Design the conductor that disconnects a worn varistor in a surge arrester. It joins a gas tube to the varistor's copper tab until the solder on the tab melts at 175 to 185 °C.

Datum: the tab's centre, with heights from the plastic deck round it.

- Tab: 6 mm flat, 0.1 mm below the deck, in a 9 mm square opening.
- Gas tube: axis 23 mm away; its 14.5 mm electrode faces outward at height 7.3 mm.
- Shutter blade: 1.2 mm thick, sliding 0.1 mm above the deck, across the line from tab to tube. It waits 4 mm beside that line, pressing with 6.5 N. The part must hold it back, then leave its path unaided.
- Walls stand 5 mm either side of the line. A kerb 1.2 mm high crosses it 7.7 to 8.9 mm from the tab.
- It carries 7.5 kA (10/350 µs) and waits for years at up to 40 °C.
- Quantity: 90,000 a year.

One strip has to be both conductor and spring, so I use mill-hardened beryllium copper, 8 x 0.5 mm, bent in a progressive die and tinned for soldering.

The bends are set so that 7 N brings the foot flat onto the tab. At the root that gives 7 x 23 / 0.333 = 483 MPa, which this hard strip can hold. Released, the foot rises about 7 x 23³ / (3 x 130,000 x 0.083) = 2.6 mm; the blade's top is at 1.3 mm. Over the 28 mm² tab the pull is only 0.25 MPa, but solder creep needs a long test.

A leaf bent to its soldered shape would stay in the blade's path when the solder melts. The die therefore bends it 3.4° more where it leaves the tube, 5.6° less at the top of the arch and 2° more at the heel of the foot, and the program draws this free shape. The free foot then stands 23 x 0.059 + 14 x 0.098 + 3.5 x 0.035 = 2.9 mm up; the sloping arm adds a little to the straight beam's 2.6 mm. Its lowest point, the heel, is 2.4 mm above the deck and so clears the blade by 1.1 mm. A jig holds the foot down while the solder sets.

The strip leaves the tube at its axis and, soldered down, arches up 1.5 mm. Lying flat, it could be caught by solder along the electrode, which would shorten the spring.

The foot alone overlaps the blade by just 0.4 mm. The sloping arm and a toe turned up at 45° cross its full thickness, so it cannot ride over.

Inside bend radii are 1.5 mm, three thicknesses, because hard strip cracks in tight bends.

The part in build123d (millimetres):

```python
"""Trip leaf, drawn free, with its spring set.

Y runs from the gas tube to the tab, whose centre is at X 0, Y 58.5. Z runs from the arrester's cover in to the
housing's floor: the plastic carrier's deck is at Z 18.5, and heights above it run toward -Z.
"""

from build123d import *

WALL = 1.8
RIB = 1.5
BODY_W = 29.5
FLOOR = BODY_W - WALL
LINK_T = 1.2
NOSING = 1
VARISTOR_T = 5
ELECTRODE_T = 0.8
TAB_Y = 58.5
PHASE_TUBE = (16, 6)
PHASE_TUBE_Y = 35.5
LEAF_T, LEAF_W, LEAF_R, LEAF_PAD, LEAF_ARCH, LEAF_FOOT, LEAF_TOE = 0.5, 8, 1.5, 6, (9, 1.5), 3.5, 1.8
LEAF_SET = 3.4, -5.6, 2  # degrees that root, knee and heel are bent more or less than when soldered down; 7 N at the foot takes them up
SOLDER, STACK_PLAY = 0.1, 0.5  # a varistor hangs on its carrier's deck, and its tolerance ends in the room behind it
NEUTRAL_Z = FLOOR - STACK_PLAY - LINK_T  # the stack, from the floor toward the cover
VARISTOR_Z = NEUTRAL_Z - SOLDER - VARISTOR_T
PLATE_Z = VARISTOR_Z - SOLDER - ELECTRODE_T
DECK_Z, TAB_H = PLATE_Z - RIB, RIB - SOLDER
LINK_Z = DECK_Z - LINK_T
TUBE_Z = LINK_Z - SOLDER - PHASE_TUBE[1]


def flat(sketch, z0, z1, mode=Mode.ADD, on=Plane.XY):
    """Extrudes a sketch from z0 to z1 over a plane."""
    extrude(on.offset(z0) * sketch, z1 - z0, dir=on.z_dir, mode=mode)


def leaf_line():
    """From the gas tube in an arch down to the fusible joint; arm and upturned toe stand right across the blade's path."""
    root, foot, toe = TUBE_Z - SOLDER - LEAF_T / 2, PLATE_Z - TAB_H - SOLDER - LEAF_T / 2, TAB_Y + LEAF_FOOT
    return [(PHASE_TUBE_Y - LEAF_PAD, root), (PHASE_TUBE_Y, root), (PHASE_TUBE_Y + LEAF_ARCH[0], root - LEAF_ARCH[1]),
            (TAB_Y - LEAF_FOOT, foot), (toe, foot), (toe + LEAF_TOE, foot - LEAF_TOE)]


def free_line():
    """The same line unsoldered: the set of each bend swings all beyond it up, toward -Z."""
    points = [Vector(*point) for point in leaf_line()]
    for k, angle in enumerate(LEAF_SET, 1):
        points[k + 1:] = [points[k] + (point - points[k]).rotate(Axis.Z, -abs(angle)) for point in points[k + 1:]]
    return [(point.X, point.Y) for point in points]


line = free_line()
t = LEAF_T
r = LEAF_R
z0 = -LEAF_W / 2
z1 = LEAF_W / 2
on = Plane.YZ
ends = (0, -1)

with BuildPart() as strip:
    with BuildSketch(mode=Mode.PRIVATE) as section:
        with BuildLine():
            FilletPolyline(*line, radius=r + t / 2)
        trace(line_width=t)
    flat(section.sketch, z0, z1, on=on)
    if ends:
        fillet([strip.edges().sort_by(lambda e: (e.center() - on.from_local_coords((*line[k], z))).length)[0] for k in ends for z in (z0, z1)], NOSING)

result = strip.part
```
